Please design the fixed half of a hinge for a rocking robot axle. It must hold the hinge pin dead still.

The datum is the centre of its foot, on a 2.5 mm plate with four 4.5 mm holes at x ±10, y ±7.5. The pin is a hardened shoulder screw, 8 f9 × 55 with an 11 mm M6 end. It comes in from the rear along y, 9 mm above the plate. Our rear face lies at y −12.5, where a 12 mm spacer seats. Exactly 32 mm of shoulder must stay outside it, because the moving half turns there with 0.2 mm of end play that tightening must not change. An M6 lock nut on a 12 mm washer goes on at the front.

The axle pushes the pin up with 61 N at y −67.5. Dry indoor use, 2,000 a year.

End play that survives tightening means the nut must pull on something inside this block alone. So the 8 mm bore stops after 23 mm at a 2 mm wall with a 6.2 mm hole. The nut draws the end of the shoulder onto that wall, and 55 − 23 leaves the 32 mm outside.

The load tips the pin with 61 × 67.5 = 4.1 N m. Over 23 mm of bore that peaks at about 6 MPa, which 6061-T6 bears easily.

The block is cut from an extruded bar, 30 mm wide and 18 mm high at the ridge, then bored and tapped. That needs little machining at this quantity. The section leaves 5 mm of metal above and below the bore, and 4 mm between the bore and each screw thread. Four M4 threads, 8 mm deep, take screws from under the plate; the tap drill runs right through. A 0.3 mm lead-in guides the pin.

CAD program (CadQuery, mm):

```python
"""Anchor block."""

import cadquery as cq

block_w, block_length, block_h, block_side_h, block_axis = 30, 25, 18, 15, 9      # the outline and hole pitch of an SC6 block
block_holes, block_ridge, block_thread, block_tap_drill = (20, 15), 12, 8, 3.3
pivot_d = 8
pivot_wall = 2
pivot_hole = 6.2
lead_in = 0.3


def block_section():
    """(x, z) corners of the right half of the extrusion that the block is cut from."""
    w, ridge = block_w / 2, block_ridge / 2
    return [(w, 0), (w, 5.3), (w - 0.6, 5.9), (w, 6.5), (w, block_side_h - 0.5), (w - 0.5, block_side_h), (ridge + 1, block_side_h), (ridge - 1, block_h)]


def bored_block(*bore):
    """A block with its four tapped holes, and a bore of this (radius, y) outline."""
    right = block_section()
    left = [(-x, z) for x, z in reversed(right)]
    block = cq.Workplane("XZ").polyline(right + left).close().extrude(block_length / 2, both=True)
    bore_body = (
        cq.Workplane("XY", origin=(0, 0, block_axis))
        .polyline([(0, bore[0][1]), *bore, (0, bore[-1][1])])
        .close()
        .revolve(360, (0, 0, 0), (0, 1, 0))
    )
    threads = cq.Workplane("XY").rarray(*block_holes, 2, 2).circle(4 / 2).extrude(block_thread)
    tap_drills = cq.Workplane("XY").rarray(*block_holes, 2, 2).circle(block_tap_drill / 2).extrude(block_h)
    return block.cut(bore_body).cut(threads).cut(tap_drills)


r, end = pivot_d / 2, block_length / 2

result = bored_block((r + lead_in, -end), (r, lead_in - end), (r, end - pivot_wall), (pivot_hole / 2, end - pivot_wall), (pivot_hole / 2, end))
```
